This arm carries a drive wheel and a front caster on a delivery robot, and rocks on the chassis. Sizes run from the wheel's axis and the arm's middle plane.

- Pivot: 85 ahead, 42 up; 12 mm pin in two pressed bushes, 14 outside, 10 long, flanges 1 thick. The fork is 27.8 wide inside, with its roof 63 up; allow 0.4 end play.
- Axle stub: 16 mm, flats 13 apart, clamped from below by a cap with screws 6.5 across and 14 fore and aft of centre. Motor torque 18 N m.
- Brake: its back lies 12.7 outboard; M6 threads 13 fore and aft, 33 up.
- Caster plate: top face 20.35 up; 6.6 holes 6.5 to either side, 147 and 187 ahead.
- Chassis buffers: tips 16.8 wide, 28.35 up, at 45 behind and 119 ahead. They must stop it at 7 degrees.

Pivot load 1,030 N with bumps; caster up to 780 N, 62 ahead of the pivot, or in reverse, when it has swung round, 610 N, 102 ahead. The caster's swivel lies 61 inboard of the middle plane, and the tyre's middle 65 outboard. 2,000 a year.

All interfaces lie in one upright plane, so a profile milled from 25.4 mm plate in 6061-T6 reaches them all. That width also fills the fork, less flanges and play.

Seen from the side, bending is worst at the pivot, in reverse: 610 N x 102 mm = 62 N m. The beam there is about 27.5 mm high with a 14 mm bore 1.3 mm below its middle, a modulus near 2,450 mm³, which gives 25 MPa.

The caster also twists the beam, by up to 780 N x 61 mm = 48 N m in straight travel. Where the beam ahead of the pivot is lowest, 25.4 x 23.4 mm, that gives 16 MPa in shear. With the 13 MPa of bending there it comes to about 31 MPa, and 6061-T6 plate yields at 240 MPa.

A leg 42 mm wide drops to the axle. The slot in it is 16.06 mm wide, and its floor bears on one flat of the stub. The leg ends 0.3 mm short of the other flat, so the cap presses on the axle and not on the leg. Cap and caster plate each get four M6 threads, 12 mm deep.

The undersides over the buffers lie 45.3 mm above the axis behind and 33.6 mm ahead, where they meet the tips at 7 degrees. The inner corners have 9 mm radii for the cutter.

The part in build123d (millimetres):

```python
"""Carrier. Its origin lies on the wheel's axis; the axle lies in the slot with one flat on its floor, and the cap presses on the other."""

import math
from build123d import *

CUT = Mode.SUBTRACT
SIDES = (-1, 1)  # left, right
UP = (0, 0, 1)
THICK = 6.35
CLEAR = {3: 3.4, 3.5: 3.9, 4: 4.5, 6: 6.6}  # clearance holes, ISO 273 medium
PITCH = {3: 0.5, 4: 0.7, 6: 1, 8: 1, 12: 1, 16: 1, 22: 1}  # ISO metric; from 8 on, fine threads


def mirrored(*points):
    """Each point on the left and on the right."""
    return [(side * x, y) for x, y in points for side in SIDES]


def grid(centre, across, along):
    """The four corners of a hole pattern."""
    return [(centre[0] + i * across / 2, centre[1] + k * along / 2) for k in SIDES for i in SIDES]


CHASSIS_Z = 100
CHASSIS_TOP = CHASSIS_Z + THICK
TYRE_D = 172
AXLE_Z = TYRE_D / 2
BRAKE_SCREWS = mirrored((13, 33))
STUB_D = 16
STUB_FLATS = 13
CARRIER_T = 25.4
CARRIER_TAIL = -56
CARRIER_TOP = 143
LEG_W = 42
CAP_BOLTS = grid((0, 0), 13, 28)
TOE = 0.3 - STUB_FLATS / 2
PIVOT_Y = 85
PIVOT_Z = 128
ROCK = 7
BUSH = (14, 10)
BUFFER, BUFFER_TIP, BUFFER_Y = (20, 8), 16.8, (-45, 119)
REAR_CASTERS = mirrored((95, -160))
FRONT_CASTERS = mirrored((64, 167))
CASTERS, (NOSE_X, NOSE_Y) = [*REAR_CASTERS, *FRONT_CASTERS], FRONT_CASTERS[1]
NOSE_L = 56
NOSE_BOLTS = grid((0, NOSE_Y), 13, 40)
CAP_THREAD = 12


def peg(d, start, end, draft=0, mode=Mode.ADD):
    """A round boss or hole, d across at its start, narrowing by the draft."""
    way, foot = Vector(end) - Vector(start), (Align.CENTER, Align.CENTER, Align.MIN)
    with Locations(Plane(start, z_dir=way)):
        if draft:
            Cone(d / 2, d / 2 - way.length * math.tan(math.radians(draft)), way.length, align=foot, mode=mode)
        else:
            Cylinder(d / 2, way.length, align=foot, mode=mode)


def tap_drill_depth(d, length):
    """To the drill's point, under a thread of that length."""
    return round(length + 3 * PITCH[d] + 0.3 * d, 1)


def blind_thread(d, length, mouth, way):
    mouth, way, core = Vector(mouth), Vector(way), d - PITCH[d]
    peg(d, mouth, mouth + way * length, mode=CUT)
    peg(core, mouth, mouth + way * (tap_drill_depth(d, length) - 0.25 * core), mode=CUT)


def across_x(x):
    """Sketch plane with coordinates y, z; it faces +x."""
    return Plane.YZ.offset(x)


def outline(plane, points):
    with BuildSketch(plane) as sketch:
        with BuildLine():
            Polyline(*points, close=True)
        make_face()
    return sketch.sketch


def push(sketch, way, draft=0, mode=Mode.ADD):
    """Extrudes a sketch along a vector, narrowing by the draft."""
    way = Vector(way)
    faces = [face if face.normal_at().dot(way) > 0 else -face for face in sketch.faces()]
    extrude(faces, way.length, dir=way.normalized(), taper=draft, mode=mode)


def slope(degrees):
    return math.tan(math.radians(degrees))


def buffer_face(y):
    """The height above the axle of the carrier's underside that meets the buffer at y at the end of the swing."""
    reach, rise = abs(y - PIVOT_Y) + BUFFER_TIP / 2, CHASSIS_TOP + BUFFER[1] - PIVOT_Z
    return round(PIVOT_Z - AXLE_Z + (rise + reach * slope(ROCK)) * math.cos(math.radians(ROCK)), 1)


def carrier_outline(plane):
    """Seen from the side, about the wheel's axis: tail, leg, belly round the pivot, and the nose that takes the caster arm."""
    (tail, beam), leg, top, belly = map(buffer_face, BUFFER_Y), LEG_W / 2, CARRIER_TOP - AXLE_Z, PIVOT_Z - AXLE_Z - 13
    heel, tip, sole = NOSE_Y - NOSE_L / 2, NOSE_Y + NOSE_L / 2, CHASSIS_TOP - AXLE_Z
    hollows = [(-leg, tail), (leg, belly + 3), (PIVOT_Y + 22, beam), (heel, beam)]
    with BuildSketch() as side:
        Polygon((CARRIER_TAIL, tail), hollows[0], (-leg, TOE), (leg, TOE), hollows[1], (PIVOT_Y + 14, belly), *hollows[2:], (heel, sole), (tip, sole), (tip, top - 12), (heel, top), (CARRIER_TAIL, top), align=None)
        fillet([side.vertices().sort_by_distance(corner)[0] for corner in hollows], 9)
    return plane * side.sketch


half, slot = CARRIER_T / 2, STUB_D / 2 + 0.03
with BuildPart() as carrier:
    push(carrier_outline(across_x(-half)), (CARRIER_T, 0, 0))
    peg(BUSH[0], (-half, PIVOT_Y, PIVOT_Z - AXLE_Z), (half, PIVOT_Y, PIVOT_Z - AXLE_Z), mode=CUT)
    chamfer(carrier.edges(Select.LAST).filter_by(GeomType.CIRCLE), 0.4)
    push(outline(across_x(-half), [(-slot - 0.6, TOE), (slot + 0.6, TOE), (slot, TOE + 0.6), (slot, STUB_FLATS / 2), (-slot, STUB_FLATS / 2), (-slot, TOE + 0.6)]), (CARRIER_T, 0, 0), mode=CUT)
    for y, z in BRAKE_SCREWS:
        peg(CLEAR[6], (-half, y, z), (half, y, z), mode=CUT)
    for points, z in ((CAP_BOLTS, TOE), (NOSE_BOLTS, CHASSIS_TOP - AXLE_Z)):
        for x, y in points:
            blind_thread(6, CAP_THREAD, (x, y, z), UP)

result = carrier.part
```
